This plate joins three finger modules to a robot's flange module. Measure from the centre line and the underside.

Above, the flange module lies flat on the plate. It has four M4 screws on a 15 mm square, a 9 mm pilot and a 3 mm pin 11.5 mm out at 0°.

Below, modules hang at 90, 210 and 330°. Each bears on the underside over a width of 25.5 mm and is held by two M4 × 10 socket screws, 10.4 mm apart across the arm. Heads are 7 mm across and 4 mm high, over a 0.9 mm spring washer and a washer 8 mm across and 0.8 mm thick. The nuts end 5.2 mm below the underside, and screw tips may reach 7.5 mm below it. Users set the screws anywhere from 19 to 34 mm radius and tighten to 1.5 N m.

Air tubes pass upright, so stay within 48 mm of the centre. Keep it light. We need 1,000 a year.

The screws decide the section. Head and washers stack to 5.7 mm and must stay under the flange module, yet a 10 mm screw has to pass through a nut that ends 5.2 mm below. Through a solid 8.5 mm plate it would not even reach the underside: 8.5 + 1.7 is 10.2 mm. So each arm has a pocket 6.5 mm deep. The heads sit 0.8 mm below the top, and with a 2 mm floor the tips reach 6.3 mm below the underside.

The pocket is 24.5 × 20 mm, because the washers sweep 23 mm along the arm and span 18.4 mm across it. Two slots in its floor, 4.5 mm wide and 19 mm long, give the 15 mm of travel, and their ends are the stops.

Arms 27.5 mm wide leave 3.75 mm walls beside the pockets and cover the modules' width. They reach 42.5 mm and blend into each other with R20.

6061-T6 keeps it light. It is milled in two set-ups, one per face, then anodised; 1,000 a year does not call for a casting tool.

The model, in CadQuery:

```python
"""Plate."""

import cadquery as cq

ARM_ANGLES = (90, 210, 330)
PLATE_T = 8.5
ARM_W = 27.5
ARM_REACH = 42.5
ARM_CORNER_R = 3.5
FLANK_R = 20
PLATE_CHAMFER = 0.5
PLATE_EDGE_BREAK = 0.3
POCKET_MID = 26
POCKET_L = 24.5
POCKET_W = 20
POCKET_R = 3
POCKET_FLOOR = 2
SLOT_W = 4.5
SCREW_PITCH = 10.4
SCREW_R = 34  # the slide screws stand at the outer ends of their slots
SLIDE_TRAVEL = 15  # of one module; set alike, the three brackets meet at 14
FLANGE_SQUARE = 15
FLANGE_THREAD = 4
FLANGE_BORE = 9
PIN_D = 3
PIN_X = 11.5
SLIDE_SCREW = dict(d=4, length=10, head_d=7, head_h=4, key=3)  # 1.5 N m; the slide then holds 1100 N
FLANGE_HOLES = [(i * FLANGE_SQUARE / 2, j * FLANGE_SQUARE / 2) for i, j in ((1, 1), (-1, 1), (-1, -1), (1, -1))]

plate = (
    cq.Workplane("XY")
    .polarArray(ARM_REACH / 2, ARM_ANGLES[0], 360, len(ARM_ANGLES))
    .box(ARM_REACH, ARM_W, PLATE_T, centered=(True, True, False))
)
plate = plate.edges("|Z").filter(lambda e: e.Center().Length > ARM_REACH).fillet(ARM_CORNER_R)
plate = plate.edges("|Z").filter(lambda e: e.Center().Length < ARM_W).fillet(FLANK_R)

pockets = (
    cq.Workplane("XY", origin=(0, 0, POCKET_FLOOR))
    .polarArray(POCKET_MID, ARM_ANGLES[0], 360, len(ARM_ANGLES))
    .rect(POCKET_L, POCKET_W)
    .extrude(PLATE_T)
    .edges("|Z")
    .fillet(POCKET_R)
)
bore = cq.Workplane("XY").circle(FLANGE_BORE / 2).extrude(PLATE_T)
plate = plate.cut(pockets).cut(bore)
plate = plate.faces(">Z").edges().chamfer(PLATE_CHAMFER)
plate = plate.faces("<Z").edges().chamfer(PLATE_EDGE_BREAK)

slots = (
    cq.Workplane("XY")
    .center(SCREW_R - SLIDE_TRAVEL / 2, 0)
    .rarray(1, SCREW_PITCH, 1, 2)
    .slot2D(SLIDE_TRAVEL + SLIDE_SCREW["d"], SLOT_W)
    .extrude(POCKET_FLOOR)
)
for angle in ARM_ANGLES:
    plate = plate.cut(slots.rotate((0, 0, 0), (0, 0, 1), angle))

plate = (
    plate.faces(">Z")
    .workplane(origin=(0, 0, PLATE_T))
    .pushPoints(FLANGE_HOLES)
    .cskHole(FLANGE_THREAD, FLANGE_THREAD + 2 * PLATE_EDGE_BREAK, 90)
    .pushPoints([(PIN_X, 0)])
    .cskHole(PIN_D, PIN_D + 2 * PLATE_EDGE_BREAK, 90)
)

result = plate
```
